A 3.5 kg stage light stands on two U-shaped brackets that turn on one horizontal axis, and this is the inner one. Measured from the light's centre on that axis, friction discs of 42 mm diameter bear on its inside faces at 107 mm to each side, and M8 studs pass through there, clamping with 1.6 kN. The outer bracket lies against its outside; when both are folded together, that bracket's crossbar has its inner face 183 mm from the axis. An M12 clamp bolt sits in the middle of that crossbar: its nut and a spanner need 25 mm of height, and the bolt's end may reach further in. On the floor this bracket carries up to 25 N, and it never carries the hanging load. The light's ridges swing out to 159 mm and may stop against it, provided 180 degrees of tilt remain. 20,000 are needed a year, for indoor use.

The folded position decides the shape. A flat crossbar 166 mm from the axis would leave 17 mm to the outer one, too little for the nut and spanner. I raise only the middle by 11 mm, which gives 28 mm, while the ends stay low as two separate feet. A 13 mm hole lets the bolt's end through. The raised part also meets the light's ridges, and so ends the tilt, after 260 degrees.

The load is small. Even with 25 N on the middle of the 217 mm span, the bending moment is 1.4 N m; across the hole the section is 13.5 mm³, so the stress is about 100 MPa. S355 strip of 26 x 2.5 mm has ample reserve.

Strip is pierced, cropped and bent, with inside radii of 4.5 mm, then powder coated. The stud holes are 8.5 mm, and the legs run 16 mm past them with rounded corners.

The part in FreeCAD (millimetres):

```python
"""Inner yoke."""

import math

import FreeCAD as App
import Part
from FreeCAD import Vector

PAD_X = 104
STUD_HOLE = 8.5
YOKE_W, YOKE_R, YOKE_END, YOKE_CORNER, CLAMP_HOLE = 26, 4.5, 16, 5, 13  # for an M12 clamp bolt
INNER_T = 2.5
INNER_L = 166
STEP_X = (46, 62)
STEP_H = 11
DISC_T = 3
INNER_X = PAD_X + DISC_T


def yoke_path(x, z):
    """Corners (x, z) of one face of the strip, whose leg is at x and whose bottom is at z."""
    # The step's corners shift sideways with height, to keep the slope as thick as the rest
    shift = (z + INNER_L - INNER_T / 2) * math.tan(math.atan2(STEP_H, STEP_X[1] - STEP_X[0]) / 2)
    half = [(x, YOKE_END), (x, z), (STEP_X[1] + shift, z), (STEP_X[0] + shift, z + STEP_H)]
    return [(-u, v) for u, v in half] + half[::-1]


outside = yoke_path(INNER_X + INNER_T, -INNER_L)
inside = yoke_path(INNER_X, INNER_T - INNER_L)

corners = [Vector(x, -YOKE_W / 2, z) for x, z in outside + inside[::-1]]
profile = Part.Face(Part.makePolygon(corners + corners[:1]))
yoke = profile.extrude(Vector(0, YOKE_W, 0))

# Bends: YOKE_R on the hollow side, a thickness more on the other
small, large = YOKE_R, YOKE_R + INNER_T
bends = list(zip(outside[1:-1], (large, large, small, small, large, large)))
bends += list(zip(inside[1:-1], (small, small, large, large, small, small)))
for (x, z), radius in bends:
    corner = Vector(x, 0, z)
    edge = min(yoke.Edges, key=lambda e: e.CenterOfMass.distanceToPoint(corner))
    yoke = yoke.makeFillet(radius, [edge])

# Rounded ends
end_edges = [
    e
    for e in yoke.Edges
    if abs(e.CenterOfMass.z - YOKE_END) < 1e-4
    and abs(abs(e.CenterOfMass.y) - YOKE_W / 2) < 1e-4
]
yoke = yoke.makeFillet(YOKE_CORNER, end_edges)

stud_holes = Part.makeCylinder(
    STUD_HOLE / 2, 4 * INNER_X, Vector(-2 * INNER_X, 0, 0), Vector(1, 0, 0)
)
clamp_hole = Part.makeCylinder(CLAMP_HOLE / 2, 250, Vector(0, 0, -250))

result = yoke.cut(stud_holes).cut(clamp_hole)
Part.show(result)
```
